This tank holds the wash water of a driverless floor scrubber and stands on a shelf inside its body.

Datum: shelf top, on the centreline, above the drive axle; x left, y aft, mm.
- 72 litres below an overflow pipe that opens 580 up.
- Room: x ±228 (inside that, a 4 mm cable runs aft at x 225, 247 up, and climbs at y −95, and a 5 mm one runs aft at x −225, 262 up), y −412 to −82; overhead a cover slopes from 555 up at y −404 to 605 at y −270, then runs level.
- In the floor: M8 inserts (14 holes) at x ±180, y −370 and −135; fittings (22 holes) at (−60, −365) and (−70, −290); overflow flange (40 hole) at (55, −270).
- In the top: filler, 80 hole, at (0, −200); level probe, 16 hole, at (−150, −180).
- The fittings in the floor are polyethylene and must seal for good.
- Water slams about when the robot brakes; detergent.
- 200 a year.

At 200 a year a hollow body of this size points to rotomoulding, in HDPE, so that the polyethylene fittings weld straight in. The wall is 5 mm.

To reach 72 litres the tank fills its room: 444 mm wide, 316 deep and 597 high, with the front top edge sloped under the cover.

Flat walls are the trouble. With 0.58 m of water the front wall carries 9,810 × 0.58²/2 × 0.444 = 730 N and would bulge. Two hollow ties, 152 and 352 mm up, join front to back. Each half of the mould carries a cone for them, 56 mm wide at the wall and 36 at the middle, so they draw out freely. Troughs 12 mm deep cross both large walls at the same heights, and shallower ones stiffen the sides and the floor. They also keep the walls from warping as they cool. The middle trough in each side clears the cable that runs aft there by at least 5 mm, and where the left one climbs, the tank's rounded rear edge clears it by 4 mm. Every hole is cut after moulding.

The part in CadQuery (millimetres):

```python
"""Clean tank. The origin is on the floor under the drive axle, 548 below the shelf's top; x left, y aft, z up."""

import cadquery as cq

SIDES = (1, -1)
DOWN, AHEAD = (0, 0, -1), (0, -1, 0)
T = 3  # the shelf's sheet
SHELF_Z = 545
SHELF_TOP = SHELF_Z + T
TANK_WALL, TANK_HALF, TANK_EDGE = 5, 222, 20
CLEAN_Y, CLEAN_TOP = (-404, -88), 1145
CLEAN_LINE = [(CLEAN_Y[0], SHELF_TOP), (CLEAN_Y[1], SHELF_TOP), (CLEAN_Y[1], CLEAN_TOP), (-270, CLEAN_TOP), (CLEAN_Y[0], 1095)]  # 72 litres under the overflow
TIES, TIE_D = (700, 900), (56, 36)  # hollow posts, moulded in, tie front to back: heights; diameters at the mouth and the waist
TANK_BOLTS = [(s * 180, y) for s in SIDES for y in (-370, -135)]
FILLER, OUTLET, REFILL_PORT, PROBE = (0, -200, 80), (-60, -365), (-70, -290), (-150, -180)
OVERFLOW = (55, -270)
OVERFLOW_D = 32
INSERT_D, FITTING_D, PROBE_D, FLANGE_WALL = 14, 22, 16, 4


def spot(point, way, x_dir):
    return cq.Workplane(cq.Plane(origin=point, xDir=x_dir, normal=way))


def drills(points, z, d, reach=10):
    """The holes of fasteners that stand at these spots."""
    return cq.Workplane("XY", origin=(0, 0, z - reach)).pushPoints(points).circle(d / 2).extrude(2 * reach)


def tank_ribs(wall, deep=12):
    """Troughs across the large walls, which keep them from warping."""
    return [
        spot((-300, y + way * (45 - deep), z), (1, 0, 0), (0, way, 0)).circle(45 + wall).extrude(600)
        for y, way in zip(CLEAN_Y, (-1, 1))
        for z in TIES
    ]


def tank_block(wall):
    half = TANK_HALF - wall
    profile = cq.Workplane("YZ", origin=(-half, 0, 0)).polyline(CLEAN_LINE).close()
    if wall:
        profile = profile.offset2D(-wall)
    body = profile.extrude(2 * half).edges("|X").fillet(TANK_EDGE + 4 - wall)
    return body.faces("<X or >X").edges().fillet(TANK_EDGE - wall)


def tank_troughs(wall):
    """The same along the sides and the floor."""
    sides = [(s * (TANK_HALF + 39), z) for s in SIDES for z in (630, 800, 980)]
    return [
        spot((x, 200, z), AHEAD, (x, 0, 0) if x else DOWN).circle(45 + wall).extrude(800)
        for x, z in [(0, SHELF_TOP - 39), *sides]
    ]


def tank_ties(wall):
    """Each mould half carries a cone of every tie; they meet at the parting."""
    half = (CLEAN_Y[1] - CLEAN_Y[0]) / 2 + 1
    mouth, waist = (d / 2 + wall for d in TIE_D)
    return [
        cq.Workplane("YZ", origin=(0, sum(CLEAN_Y) / 2, z))
        .polyline([(-half, 0), (-half, mouth), (0, waist), (half, mouth), (half, 0)])
        .close()
        .revolve(360, (0, 0), (1, 0))
        for z in TIES
    ]


def dented(body, dents, reach, radius):
    """The body less these dents, with their rims rounded; the rims lie within this reach of the middle."""
    for dent in dents:
        body = body.cut(dent)
    boxes = [
        cq.selectors.BoxSelector((-reach, y - 25, z - 40), (reach, y + 25, z + 40), boundingbox=True)
        for y in CLEAN_Y
        for z in TIES
    ]
    rims = [edge for box in boxes for edge in body.edges(box).vals()]
    return body.newObject(rims).fillet(radius)


def clean_body(wall):
    body = dented(tank_block(wall), tank_ribs(wall), 300, 10 - wall)
    body = dented(body, tank_ties(wall), 40, 8 - wall)
    for trough in tank_troughs(wall):
        body = body.cut(trough)
    return body


def make_clean_tank():
    return (
        clean_body(0)
        .cut(clean_body(TANK_WALL))
        .cut(drills(TANK_BOLTS, SHELF_TOP, INSERT_D))
        .cut(drills([PROBE], CLEAN_TOP, PROBE_D))
        .cut(drills([OUTLET, REFILL_PORT], SHELF_TOP, FITTING_D))
        .cut(drills([FILLER[:2]], CLEAN_TOP, FILLER[2]))
        .cut(drills([OVERFLOW], SHELF_TOP, OVERFLOW_D + 2 * FLANGE_WALL))
    )


result = make_clean_tank()
```
